At one end of a remote's battery bay, two AAA cells lie side by side, one with its plus toward us and one with its minus. Each needs a contact, and both should be the same part. The plus side must not connect if a cell is put in backwards. On the minus side, a coil spring of 4.2 inside diameter is soldered on, centred on the cell.

Datum: the closed end of the contact's slot, with y toward the open side; mm.

- The slot is 8.8 wide at its closed end, widens by 0.6° a side toward the open side, and is 0.55 deep; the bay is 11 deep. The contact is pushed in from the open side and must stay without glue.
- The cell's axis is at y 5.25.
- The cell's body stops 1.75 in front of the slot's back. The opening between is 6.6 wide, and a plus cap stands out 1.2.
- A window 2.6 wide at the closed end lets a soldered lead reach the contact.

Springs press with up to 6 N; the current is about 60 mA. We use 200,000 a year.

A flat plate with one raised spot does both jobs, so it is stamped from 0.3 mm DC01 steel and nickel plated to take solder and resist tarnish.

The plate is 8.2 × 10.4 mm. On each edge a tooth rises gently toward the open side and then ends square, making 8.96 mm across where the slot is 8.86 mm wide, a bite of 0.05 mm a side. It slides in and bites when pulled back.

The dimple sits on the cell's axis, 5.25 mm from the closed end. It is 1 mm high, 4 mm across at its foot and 2 mm at its crest. With the plate, it reaches 1.3 mm from the slot's back, so it stays 0.45 mm behind the face that stops the cell. A plus cap that stands out 1.2 mm touches it; the flat minus of a reversed cell does not. On the minus side, the 4 mm foot centres the 4.2 mm spring.

A 2 × 2 mm tab passes through the window for the lead.

The part in CadQuery (millimetres):

```python
"""End contact."""

import cadquery as cq

AAA_D = 10.3
AAA_FLOOR = -21
AAA_Z = AAA_FLOOR - AAA_D / 2 - 0.1
CONTACT_T = 0.3
CONTACT_W = 8.2
CONTACT_H = 10.4
CONTACT_TAB = (2, 2)
CONTACT_BARB, CONTACT_BARB_Y = 0.38, (1.2, 3)  # a tooth on each edge bites into the slot
DIMPLE_D, DIMPLE_H, DIMPLE_Y = 2, 1, AAA_FLOOR - AAA_Z  # meets a cell's plus, or centres a spring


def contact_outline(dimples, tab):
    """A contact's blank."""
    half, (tab_w, tab_l), (start, crest) = (max(dimples) - min(dimples) + CONTACT_W) / 2, CONTACT_TAB, CONTACT_BARB_Y
    right = [(tab_w / 2, -tab_l), (tab_w / 2, 0)] * tab + [(half - 0.4, 0), (half, 0.4), (half, start), (half + CONTACT_BARB, crest - 0.3), (half + CONTACT_BARB, crest), (half, crest), (half, CONTACT_H - 0.4), (half - 0.4, CONTACT_H)]
    return right + [(-x, y) for x, y in right[::-1]]


dimples = [0]
tab = True

dimple = cq.Workplane(obj=cq.Solid.makeCone(DIMPLE_D / 2 + DIMPLE_H, DIMPLE_D / 2, DIMPLE_H))
plate = cq.Workplane("XY").polyline(contact_outline(dimples, tab)).close().extrude(CONTACT_T)
for x in dimples:
    plate = plate.union(dimple.translate((x, DIMPLE_Y, CONTACT_T)))
    plate = plate.cut(dimple.translate((x, DIMPLE_Y, 0)))

result = plate
```
